The wheel described here passes the torque to the last pinion of a metal-gear servo. Heights are from the top face of the output wheel, which turns just beneath it.

- Driver: 12 teeth, module 0.3, 20°, shift +0.35, 9.0 mm away on one side. The ratio is 4:1.
- It turns a hardened pinion on its own axis: 11 teeth, module 0.5, shift +0.45, turned down to 6.2 mm across between 0.35 and 2.55 mm.
- On the other side, 11 mm away, stands the output shaft, 6.7 mm across.
- The cover's ceiling is at 2.75 mm.
- Torque at stall 0.77 N m, in both directions; stripped teeth are a main cause of returns.
- Axes run in moulded seats. Greased. 100,000 a year.

Two neighbours squeeze this wheel: the output shaft limits its radius to 7.65 mm, and the ceiling its thickness. At module 0.3, 48 teeth shifted by -0.35 are 14.79 mm across, which clears the shaft by 0.25 mm.

The tooth force is 0.77 N m / 7.2 mm = 107 N. With a 2.1 mm face the root stress is about 107 / (2.1 x 0.3 x 0.36) = 470 MPa. Brass would yield, so the wheel is case-hardened steel, turned, broached, hobbed and then hardened.

Its hole has the pinion's tooth form, so the torque passes through eleven teeth. Hardened steel can't stretch over a tight form, so only the pinion's tips press, by 0.015 mm on the diameter. The flanks have 0.03 mm of play and the hole's outer corners a 0.05 mm radius.

The outer teeth are each thinned by 0.03 mm, to allow for the scatter of the moulded seats.

The model, in CadQuery:

```python
"""Upper wheel. Its underside lies on z = 0, which is 0.35 above the top face of the output wheel."""

import math
import cadquery as cq

MESH_3 = 0.3, 12, 48, 0.35, -0.35
MESH_4 = 0.5, 11, 32, 0.45, 0.09
PRESSURE_ANGLE = 20
BACKLASH = 0.02  # off each tooth of the pinions and the output gear
WHEEL_BACKLASH = 0.03  # off each tooth of the three fine wheels, which run between moulded seats
TIP_PRESS, FLANK_PLAY, BROACH_R = 0.015, 0.03, 0.05  # in a hardened wheel: only the tips press, and the hole's corners are round
UPPER_SPIGOT_D, UPPER_FACE = 6.2, 2.1


def polar(radius, degrees):
    return radius * math.cos(math.radians(degrees)), radius * math.sin(math.radians(degrees))


def tip_d(module, teeth, shift):
    return module * (teeth + 2 + 2 * shift)


def root_d(module, teeth, shift):
    return module * (teeth - 2.5 + 2 * shift)


def pinion_of(mesh):
    return mesh[0], mesh[1], mesh[3]


def wheel_of(mesh):
    return mesh[0], mesh[2], mesh[4]


def gear_outline(module, teeth, shift, tip=None, tight=0, backlash=BACKLASH, corner_r=0):
    """Involute teeth, the first on +x. tip: their diameter, if they are topped; tight comes off all diameters and off each tooth; corner_r rounds the tips' corners."""
    alpha = math.radians(PRESSURE_ANGLE)
    base_r = module * teeth / 2 * math.cos(alpha)
    tip_r = ((tip or tip_d(module, teeth, shift)) - tight) / 2
    root_r = (root_d(module, teeth, shift) - tight) / 2
    foot_r = max(base_r, root_r + 0.4 * module)
    at_base = (math.pi / 2 + 2 * shift * math.tan(alpha) - (backlash + tight) / module) / teeth + math.tan(alpha) - alpha

    def half_tooth(r):
        roll = math.acos(base_r / r)
        return math.degrees(at_base - math.tan(roll) + roll)

    # a corner's centre lies on the flank's involute, moved inwards by corner_r
    centre_r = tip_r - corner_r
    centre_at = half_tooth(centre_r) - math.degrees(corner_r / base_r)
    half_turn = (90 - math.degrees(math.acos(base_r / centre_r))) / 2
    flank_r = math.hypot(base_r, math.sqrt(centre_r**2 - base_r**2) + corner_r)

    def corner_middle(middle, side):
        x, y = polar(centre_r, middle + side * centre_at)
        dx, dy = polar(corner_r, middle + side * (centre_at + half_turn))
        return x + dx, y + dy

    radii = [foot_r + (flank_r - foot_r) * f for f in (0, 0.15, 0.4, 0.7, 1)]
    pitch = 360 / teeth
    half_gap = pitch / 2 - half_tooth(foot_r)
    root_fillet = (-1, 1), (-0.85, 0.4), (-0.55, 0.08), (0, 0), (0.55, 0.08), (0.85, 0.4), (1, 1)  # shares of the gap and of the foot's height
    outline = cq.Workplane("XY").moveTo(*polar(foot_r, -half_tooth(foot_r)))
    for middle in (k * pitch for k in range(teeth)):
        rising, falling = ([polar(r, middle + side * half_tooth(r)) for r in radii] for side in (-1, 1))
        outline = outline.spline(rising[1:], includeCurrent=True)
        if corner_r:
            outline = outline.threePointArc(corner_middle(middle, -1), polar(tip_r, middle - centre_at))
        outline = outline.threePointArc(polar(tip_r, middle), polar(tip_r, middle + centre_at))
        if corner_r:
            outline = outline.threePointArc(corner_middle(middle, 1), falling[-1])
        root = [polar(root_r + up * (foot_r - root_r), middle + pitch / 2 + across * half_gap) for across, up in root_fillet]
        outline = outline.spline(falling[-2::-1], includeCurrent=True).spline(root[1:], includeCurrent=True)
    return outline.close()


def socket_outline(mesh, spigot_d):
    """The toothed hole in a hardened wheel, which can't give, so it is tight on the tips of its pinion's topped teeth alone."""
    return gear_outline(*pinion_of(mesh), spigot_d - TIP_PRESS - FLANK_PLAY, -FLANK_PLAY, corner_r=BROACH_R)


socket = socket_outline(MESH_4, UPPER_SPIGOT_D).extrude(UPPER_FACE)
wheel = gear_outline(*wheel_of(MESH_3), backlash=WHEEL_BACKLASH).extrude(UPPER_FACE).cut(socket)

result = wheel
```
